This part joins a robot's upper arm to its elbow drive; there are two per robot, 200 a year. The datum is the elbow's axis, with z along it.
- Drive: 64 mm across, from z = -34 to its output at +41. Six M3 screws on a 57 mm circle and a 3 mm dowel hold its rear. Two cable plugs lie there, 15.6 mm to each side of the axis. The cable enters by a notch in the case, 8 mm wide and 11 mm high from the rear, on the upper arm's side; the dowel lies across from it on the screws' circle.
- Forearm: one cheek sits on the output, the other at z = -41 on a bearing of 15 x 24 x 5 mm. Its crossbeam swings 39 mm from the axis, as the elbow bends from straight to 135 degrees forward.
- Upper arm tube: 52 mm outside, 45 inside, square to the axis and offset 10 mm to the rear. It ends 52 mm from the axis; four radial M4 screws sit 6 mm from its end.
- A 4 mm cable runs from the tube to the drive's rear.
- Covers need threads on the part.

Peak torque is 70 N m.

The drive's bore, the bearing's journal and the tube's spigot must lie true to one another, so I mill the part from one block of 6061.

The barrel is 70 mm outside, a 3 mm wall round the drive, and passes under the forearm's crossbeam with 4 mm to spare. It ends at z = 23, because the drive's own case carries the rest. The floor is 6 mm thick at the screws, whose heads are sunk 3 mm into it and clamp the other 3. Inside their circle a recess for the plugs, 46 mm across and 2.5 mm deep, leaves 3.5 mm. At 70 N m each M3 screw must clamp with 70 / (6 x 0.0285 x 0.15) = 2.7 kN, and the dowel backs them. That takes screws of class 12.9, which give about 3.6 kN at 75% of their proof load; class 8.8 gives only 2.2. Two 14 mm holes in the floor let the plugs in after the drive is screwed down. The 15 mm journal stands behind the floor.

The spigot is 12 mm long and fills the tube's bore with 0.04 mm of play. Its 28 mm hole and a slot 8.6 mm wide lead the cable to the drive's rear. M3 threads in the flat sides and M2 threads in the barrel hold the covers.

The model, in CadQuery:

```python
"""Elbow cup."""

import cadquery as cq

ELBOW_AHEAD = 10
SLIP = 0.04
LEAD = 0.5
PITCH = {3: 0.5}
CLEAR = {3: 3.4}
SINK = {3: 6.2}
PLUG_ACCESS = 14
PLUG_ROOM = 2.5

# The arm joint's drive: the output face at z = 0, then reducer, motor, brake, encoders and servo drive toward -z.
d, length, flange, flex_cup = 64, 75, 8, 26.5
case_pcd, case_m = 57, 3
stator, stack, turns = 50, 12, 2.5
race_wide, star_thick, web = 5, 2.2, 6
journal, journal_wide = 15, 5
plug_high, plug_r = 5.2, 15.6

gear = flange + flex_cup
shield_z = -gear - 1.5
front_z = 0.5 - gear - race_wide
stack_z = min(shield_z - 2.5 - turns, front_z - 0.5) - stack
wall_z = stack_z - turns - 0.5
brake_z = wall_z - race_wide - 1
star_z = brake_z - 0.5 - star_thick
ring_z = star_z - 2.1
board_z = ring_z - 2.3
plug_z = board_z - plug_high / 2
half = (length + web + 1) / 2
cable_z = half + plug_z  # where the cartridge's socket lies along the joint's axis

TUBE_BORE, TUBE_END, TUBE_SPIGOT, TUBE_SCREWS = 45, 52, 12, 58
CUP_RING, CUP_MOUTH, CUP_HALF = 70, 23, 23
CUP_POSTS, CUP_SCREWS, CUP_TURNS = 44, 19, (-25, 25)

floor = half - length
back = 1 - half
centre = (TUBE_END, -ELBOW_AHEAD, 0)

# The arm toward the tube, with the radius that a cutter leaves in its inside corners
part = (
    cq.Workplane("XY", origin=(0, 0, -CUP_HALF))
    .circle(CUP_RING / 2)
    .extrude(2 * CUP_HALF)
    .union(
        cq.Workplane("XY")
        .box(TUBE_END, 2 * CUP_HALF, 2 * CUP_HALF)
        .translate((TUBE_END / 2, -ELBOW_AHEAD, 0))
    )
    .edges("|Z and (not >X)")
    .fillet(6.5)
)

# The barrel
part = part.union(
    cq.Workplane("XY", origin=(0, 0, back)).circle(CUP_RING / 2).extrude(CUP_MOUTH - back)
)

# The bore that holds a cartridge, with a lead-in at its mouth
bore = (
    cq.Workplane("XZ")
    .polyline([
        (0, CUP_MOUTH),
        (d / 2 + LEAD, CUP_MOUTH),
        (d / 2, CUP_MOUTH - LEAD),
        (d / 2, floor),
        (0, floor),
    ])
    .close()
    .revolve(360, (0, 0), (0, 1))
)
part = part.cut(bore)

# room for the plugs and the leads' slack
under = cq.Workplane("XY", origin=(0, 0, floor))
part = part.cut(under.circle((stator - 4) / 2).extrude(-PLUG_ROOM))

# Cap screws that hold the cartridge
part = (
    part.faces("<Z")
    .workplane(origin=(0, 0, back))
    .polarArray(case_pcd / 2, 30, 360, 6)
    .cboreHole(CLEAR[case_m], SINK[case_m], case_m, web)
)

# The dowel, across from the cable's notch, and a hole over each socket
part = part.cut(under.center(-case_pcd / 2, 0).circle(case_m / 2).extrude(-web))
part = part.cut(
    cq.Workplane("XY", origin=(0, 0, floor))
    .pushPoints([(plug_r, 0), (-plug_r, 0)])
    .circle(PLUG_ACCESS / 2)
    .extrude(-web)
)

# The journal of the support bearing behind it
part = part.union(
    cq.Workplane("XY", origin=(0, 0, back)).circle((journal + 2.8) / 2).extrude(-1)
)
part = part.union(
    cq.Workplane("XY", origin=(0, 0, -half))
    .circle(journal / 2)
    .extrude(-journal_wide)
    .faces("<Z")
    .edges()
    .chamfer(LEAD)
)

# The tube's pilot, with a lead-in at its tip
part = part.union(
    cq.Workplane("YZ", origin=centre)
    .circle((TUBE_BORE - SLIP) / 2)
    .extrude(TUBE_SPIGOT)
    .faces(">X")
    .edges()
    .chamfer(LEAD)
)
part = part.cut(
    cq.Workplane("YZ", origin=(TUBE_END + TUBE_SPIGOT, -ELBOW_AHEAD, 0))
    .circle(28 / 2)
    .extrude(-(TUBE_SPIGOT + 12))
)

# The cable's notch
part = part.cut(
    cq.Workplane("YZ", origin=(d / 2 - 2, 0, 0))
    .center(0, (cable_z - 6) / 2)
    .slot2D(-6 - cable_z + 2 * 4.3, 2 * 4.3, 90)
    .extrude(TUBE_END + TUBE_SPIGOT - (d / 2 - 2))
)

# Blind threads for the posts, drilled three pitches deeper
for way in (-1, 1):
    for diameter, depth in ((3 - PITCH[3], 6 + 3 * PITCH[3]), (3, 6)):
        part = part.cut(
            cq.Workplane("XZ", origin=(0, way * CUP_HALF - ELBOW_AHEAD, 0))
            .pushPoints([(CUP_POSTS, -13), (CUP_POSTS, 13)])
            .circle(diameter / 2)
            .extrude(way * depth)
        )

# Four screws through the wall of the tube's pilot
for plane in ("XY", "XZ"):
    part = part.cut(
        cq.Workplane(plane, origin=(TUBE_SCREWS, -ELBOW_AHEAD, 0))
        .circle(4 / 2)
        .extrude(TUBE_BORE / 2, both=True)
    )

# Four in the front of the elbow's barrel
barrel_screws = (
    cq.Workplane("XZ")
    .pushPoints([(0, -CUP_SCREWS), (0, CUP_SCREWS)])
    .circle(2 / 2)
    .extrude(-CUP_RING)
)
for turn in CUP_TURNS:
    part = part.cut(barrel_screws.rotate((0, 0, 0), (0, 0, 1), turn))

result = part
```
